Covers one end of a servo motor's stator, so that coils can be wound on its teeth. Datum: the stack's end face and axis, z away from the stack, one tooth on +x.

- Stack: 75 outside, bore 50; twelve teeth 6.4 wide, with slots from radius 25.6 to 33.7; four 2 mm holes on a 70.4 circle at 0°, 90°, 180° and 270°.
- Film liners, 0.2 thick, stand 2 out of every slot along its walls.
- Each tooth takes 36 turns of 0.855 enamelled wire, built up to 3.85.
- At one of the stator's two ends, two solder pins of 1 x 7.5 for each tooth, at radius 35 and 1.7 either side of its centre line, pass through a circuit board that lies from z = 6.9 to 8.1.
- The rotor passes through the bore; a housing of 74.9 closes round the stack. Past the stack's front end, the one without pins, the housing narrows to 73.4 round this part.
- Winding at about 116 °C, on a 310 V bus; resin is cast round it later.
- 40,000 a year.

Twelve bars, their cheeks and the pin posts come as one moulding, which goes on in a single move. PBT-GF30 V0 insulates, is flame retardant and fills thin walls. Everything pulls along the axis, with half a degree of draft on cheeks and posts.

Each bar stands 2.7 high: 2 for the liner's cuff and 0.7 for the rounding that the wire bends over. It is hollow underneath, with walls of 1, to avoid a thick section. The coil reaches 2.7 + 3.85 = 6.55, so cheeks 6.9 high retain it and carry the board as well.

The inner cheek is 11 wide and the outer one 4.2. Posts 4.5 high have pin holes of 1.12, 3.3 deep, so the pins are set in adhesive and don't strain the plastic. They then stand 0.6 through the board for soldering. Four tapered pegs locate the ring, which is 0.8 thick.

The part in FreeCAD (millimetres):

```python
"""Insulator. Origin on the stack's end face; one tooth lies on +x. The liners' cuffs nest between its bars, cheeks and ring."""

import math
import FreeCAD as App
import Part
from FreeCAD import Vector

STOCK = 0.5  # corner radius of the hollow under each bar
SLOTS = 12
TOOTH_W = 6.4
TIP_BACK = 25.6
YOKE_FACE = 33.7
SLOT_R = 0.4
PEG_HOLE, PEG_CIRCLE, PEGS = 2, 70.4, 4
LINER_T, LINER_CUFF = 0.2, 2  # the liner stands so far out of each end: 2.2 of creepage from wire to iron
WIRE_BEND = 0.7
BAR_H, BAR_WALL = LINER_CUFF + WIRE_BEND, 1
CHEEK_H, CHEEK_T, CHEEK_W, INSULATOR_OD, RING_T, POST_W, POST_H = 6.9, 0.8, (11, 4.2), 72.8, 0.8, 6, 4.5
PIN_D = 1
PIN_SEAT = 3.3
PIN_PLAY = 0.12
PIN_RADIAL = 35
PIN_SIDE = 1.7
UP = Vector(0, 0, 1)


def slope(angle):
    return math.tan(math.radians(angle))


WINDOW_IN = TIP_BACK + LINER_T
WINDOW_OUT = YOKE_FACE - LINER_T
POST_OUT = INSULATOR_OD / 2 - 0.15


def inner_cheek(less, z):
    """The plan of the cheek at a tooth's tip; its wings stand back for the liners."""
    radius = WINDOW_IN - CHEEK_T + less
    wing = CHEEK_W[0] / 2 - less
    nose = TOOTH_W / 2 - SLOT_R - less
    tip, front = TIP_BACK - less, WINDOW_IN - less
    start = math.sqrt(radius**2 - wing**2)
    arc = Part.Arc(Vector(start, wing, z), Vector(radius, 0, z), Vector(start, -wing, z)).toShape()
    outline = Part.makePolygon([
        Vector(start, -wing, z),
        Vector(tip, -wing, z),
        Vector(tip, -nose, z),
        Vector(front, -nose, z),
        Vector(front, nose, z),
        Vector(tip, nose, z),
        Vector(tip, wing, z),
        Vector(start, wing, z),
    ])
    return Part.Wire([arc] + outline.Edges)


def rectangle(x_min, x_max, width, z):
    y = width / 2
    corners = [Vector(x_min, -y, z), Vector(x_max, -y, z), Vector(x_max, y, z), Vector(x_min, y, z)]
    return Part.makePolygon(corners + corners[:1])


def drafted_block(x_min, x_max, width, height, angle):
    """A block on the end face that narrows upwards on all four sides."""
    less = height * slope(angle)
    bottom = rectangle(x_min, x_max, width, 0)
    top = rectangle(x_min + less, x_max - less, width - 2 * less, height)
    return Part.makeLoft([bottom, top], True, True)


def rounded_rectangle(x_mid, length, width, radius, z):
    x, y = length / 2 - radius, width / 2 - radius
    r = radius
    k = r * math.sqrt(0.5)
    edges = []
    # each corner: its centre, then the directions in which its arc starts and ends
    corners = [
        (x, y, (1, 0), (0, 1)),
        (-x, y, (0, 1), (-1, 0)),
        (-x, -y, (-1, 0), (0, -1)),
        (x, -y, (0, -1), (1, 0)),
    ]
    arcs = []
    for cx, cy, a, b in corners:
        centre = Vector(x_mid + cx, cy, z)
        arcs.append((
            centre + Vector(r * a[0], r * a[1], 0),
            centre + Vector(k * (a[0] + b[0]), k * (a[1] + b[1]), 0),
            centre + Vector(r * b[0], r * b[1], 0),
        ))
    for i, (start, middle, end) in enumerate(arcs):
        edges.append(Part.Arc(start, middle, end).toShape())
        edges.append(Part.LineSegment(end, arcs[(i + 1) % 4][0]).toShape())
    return Part.Wire(edges)


foot, crown = inner_cheek(0, 0), inner_cheek(CHEEK_H * slope(0.5), CHEEK_H)
tip_cheek = Part.makeLoft([foot, crown], True, True)

bar = Part.makeBox(YOKE_FACE - TIP_BACK + CHEEK_T, TOOTH_W, BAR_H, Vector(TIP_BACK - CHEEK_T / 2, -TOOTH_W / 2, 0))
bar = bar.makeFillet(WIRE_BEND, [
    e for e in bar.Edges
    if abs(e.CenterOfMass.z - BAR_H) < 1e-6 and abs(abs(e.CenterOfMass.y) - TOOTH_W / 2) < 1e-6
])

outer_cheek = drafted_block(WINDOW_OUT, WINDOW_OUT + CHEEK_T + 0.1, CHEEK_W[1], CHEEK_H, 0.5)
post = drafted_block(YOKE_FACE, POST_OUT, POST_W, POST_H, 0.5)

hollow_h = BAR_H - BAR_WALL
hollow_mid = (WINDOW_IN + WINDOW_OUT) / 2
hollow_l = WINDOW_OUT - WINDOW_IN - BAR_WALL
hollow_w = TOOTH_W - 2 * BAR_WALL
less = hollow_h * slope(1)
hollow = Part.makeLoft([
    rounded_rectangle(hollow_mid, hollow_l, hollow_w, STOCK, 0),
    rounded_rectangle(hollow_mid, hollow_l - 2 * less, hollow_w - 2 * less, STOCK - less, hollow_h),
], True, True)

tooth = tip_cheek.multiFuse([bar, outer_cheek, post]).removeSplitter()
tooth = tooth.cut(hollow)
for side in (PIN_SIDE, -PIN_SIDE):
    tooth = tooth.cut(Part.makeCylinder((PIN_D + PIN_PLAY) / 2, PIN_SEAT, Vector(PIN_RADIAL, side, POST_H - PIN_SEAT)))

corner_r = YOKE_FACE / math.cos(math.pi / SLOTS)
corners = []
for i in range(SLOTS):
    angle = math.radians((i + 0.5) * 360 / SLOTS)
    corners.append(Vector(corner_r * math.cos(angle), corner_r * math.sin(angle), 0))
opening = Part.Face(Part.makePolygon(corners + corners[:1])).extrude(Vector(0, 0, RING_T))
ring = Part.makeCylinder(INSULATOR_OD / 2, RING_T).cut(opening)

teeth = [tooth.rotated(Vector(0, 0, 0), UP, i * 360 / SLOTS) for i in range(SLOTS)]
peg = Part.makeCone(PEG_HOLE / 2 - 0.15, PEG_HOLE / 2 - 0.05, 1.8, Vector(PEG_CIRCLE / 2, 0, -1.8))
pegs = [peg.rotated(Vector(0, 0, 0), UP, i * 360 / PEGS) for i in range(PEGS)]

insulator = ring.multiFuse(teeth).removeSplitter()
insulator = insulator.multiFuse(pegs).removeSplitter()

result = insulator
Part.show(result)
```
